A painted wooden display truck, pushed by hand on a table indoors, needs 2,000 road wheels a year, four to a truck. Each is fixed to the end of an 8 mm wooden axle whose centre is 25 mm above the table; the axle reaches 12 mm past the wheel's inner face, and its end must bottom in the wheel, because that sets the end play. A loose washer, 16 mm across, runs against the inner face. Measured from that face, the cab side is 3 mm inboard and the wheel may reach 17 mm outboard; the fenders and bumper leave a radius of 28 mm around the axle. The wheel carries up to 35 N and may be knocked sideways at the rim with 50 N.

The axle height fixes the diameter at 50 mm. I turn the wheel from acacia, 16 mm wide, with 2 mm rounds on the tread's edges. The tread, inner face and bore are cut in one chucking, so the wheel runs true to its axle.

The bore is blind, 8.1 mm across and 12 mm deep, which leaves 0.05 mm all round for glue. Trapped glue would stop the axle short of the bottom, so a 2.5 mm vent runs on to the outer face. A 1.5 mm chamfer at the mouth keeps spare glue away from the washer.

A 50 N knock at the rim puts 50 x 25 = 1,250 Nmm into the axle, 25 MPa, which a hardwood dowel can bear. The outer face has a shallow dish, 38 mm across and 2 mm deep, cut in a second chucking. It leaves 2 mm of wood behind the socket.

CAD program (CadQuery, mm):

```python
"""Wheel. The inner face is on z = 0."""

import cadquery as cq

GLUE = 0.1
WHEEL_D, WHEEL_W, WHEEL_ROUND = 50, 16, 2
DISH_D, DISH_DEPTH = 38, 2  # recess in the wheel's outer face
SOCKET_DEPTH = 12  # the axle bottoms in the wheel's blind bore, which sets the end play
VENT_D, GLUE_TRAP = 2.5, 1.5  # spare glue leaves by the vent, or stays in the bore's chamfer
AXLE_D = 8

dish = cq.Solid.makeCone(
    DISH_D / 2 - DISH_DEPTH, DISH_D / 2, DISH_DEPTH, pnt=cq.Vector(0, 0, WHEEL_W - DISH_DEPTH)
)
socket = cq.Workplane("XY").circle((AXLE_D + GLUE) / 2).extrude(SOCKET_DEPTH)
vent = cq.Workplane("XY").circle(VENT_D / 2).extrude(WHEEL_W)

wheel = (
    cq.Workplane("XY")
    .circle(WHEEL_D / 2)
    .extrude(WHEEL_W)
    .edges("%CIRCLE")
    .fillet(WHEEL_ROUND)
    .cut(cq.Workplane(obj=dish))
    .cut(socket)
    .faces("<Z")
    .edges(cq.selectors.RadiusNthSelector(0))
    .chamfer(GLUE_TRAP)
    .cut(vent)
)

result = wheel
```
